- One layer of the stator core in a ten-pole servo motor running at 2000 r/min, which is 167 Hz in the iron.
- Outside: held without keys or screws in an aluminium housing of 6063-T6, bore 120 H6. It must stay tight with everything at 120 °C, and the housing's wall must stay elastic at −20 °C.
- Inside: a rotor of 68.8 mm diameter turns on the same axis and wants a running gap of 0.6 mm. Its field peaks at about 1 T in the gap.
- Twelve coils sit on twelve equal teeth. The tool that lays their wire is 4 mm wide and enters from the bore.
- Insulators at both ends of the core locate by 2.4 mm pegs, one on each tooth's centre line, 56.5 mm from the axis.
- 504,000 a year.

Alternating flux at 167 Hz calls for thin insulated sheet, and half a million pieces a year call for a progressive die. I take 0.5 mm M400-50A strip, which comes already coated.

- Outside diameter: 120.2 mm, with limits of +0.07 and −0.035 mm. Aluminium outgrows steel by about 0.138 mm on this diameter between 20 and 120 °C. The smallest blank in the widest bore, 120.165 in 120.022 mm, starts with 0.143 mm of interference and just keeps its grip, so the lower limit has nothing to give away. The largest blank has 0.27 mm, which grows to about 0.33 mm at −20 °C: a stretch of at most 0.27%, or 190 MPa. 6063-T6 typically yields at about 215 MPa, but an extrusion is guaranteed only about 170 MPa, so the wall is not sure to stay elastic and the housing as drawn misses this need. It must be extruded in 6082-T6 instead, which is guaranteed 250 MPa and grows as much with heat, so the blank and its limits stay.
- Bore: 70 mm, for the 0.6 mm gap.
- Teeth: 10 mm wide. A tooth gathers flux from an 18.3 mm pitch, which puts about 1.35 T in it at no load.
- Yoke: at least 5.5 mm behind the slots, a little over half a tooth, since a tooth's flux divides both ways.
- Slot mouth: 4.5 mm, which passes the 4 mm tool. Shoes on both sides of it hold the slot's contents in.
- Peg holes: 2.5 mm, at the roots of the teeth.

The model, in build123d:

```python
"""Stator lamination."""

from math import cos, radians, sin, tan
from build123d import *

STATOR_D = 120
SLOTS = 12
LAM_T = 0.5
STATOR_BORE, TOOTH_W, SLOT_MOUTH = 70, 10, 4.5
SHRINK_FIT = 0.2
SHOE_AT, SLOT_FLOOR_AT, SLOT_R = 37.5, 53.8, 0.5  # the shoe along its tooth, the floor along its slot
PEG_AT = 56.5
PEG_HOLE = 2.5


def polar(radius, angle):
    return radius * cos(radians(angle)), radius * sin(radians(angle))


def lean(height, draft):
    return height * tan(radians(draft))


def polygon(points, plane=Plane.XZ):
    """A sketch through (u, v) or (u, v, corner radius)."""
    with BuildSketch(plane) as sketch:
        with BuildLine():
            Polyline(*[p[:2] for p in points], close=True)
        make_face()
        for u, v, radius in (p for p in points if len(p) == 3):
            fillet(sketch.vertices().sort_by_distance((u, v, 0))[0], radius)
    return sketch.sketch


def in_slot(along, across):
    """A point of the tooth's frame, with the slot centred on x."""
    c, s = polar(1, -180 / SLOTS)
    return along * c - across * s, along * s + across * c


def both_halves(half):
    """These points, then their mirror images across x."""
    return [*half, *((x, -y, *radius) for x, y, *radius in reversed(half))]


def whole_slot(mouth, inset, radius):
    """From one side of the mouth round the floor, this far from the iron, to the other side."""
    x = SLOT_FLOOR_AT - inset
    return both_halves([*mouth, (x, (TOOTH_W / 2 + inset) / cos(radians(180 / SLOTS)) - lean(x, 180 / SLOTS), radius)])


SHOE_TIP, SHOE_ROOT = (STATOR_BORE / 2 + 1.1, -SLOT_MOUTH / 2), in_slot(SHOE_AT, TOOTH_W / 2)
SLOT_OUTLINE = whole_slot([(STATOR_BORE / 2 - 1, -SLOT_MOUTH / 2), SHOE_TIP, SHOE_ROOT], 0, SLOT_R)

with BuildPart() as lamination:
    with BuildSketch():
        Circle((STATOR_D + SHRINK_FIT) / 2)
        Circle(STATOR_BORE / 2, mode=Mode.SUBTRACT)
        with PolarLocations(0, SLOTS, 180 / SLOTS):
            add(polygon(SLOT_OUTLINE, Plane.XY), mode=Mode.SUBTRACT)
        with PolarLocations(PEG_AT, SLOTS):
            Circle(PEG_HOLE / 2, mode=Mode.SUBTRACT)
    extrude(amount=LAM_T)

result = lamination.part
```
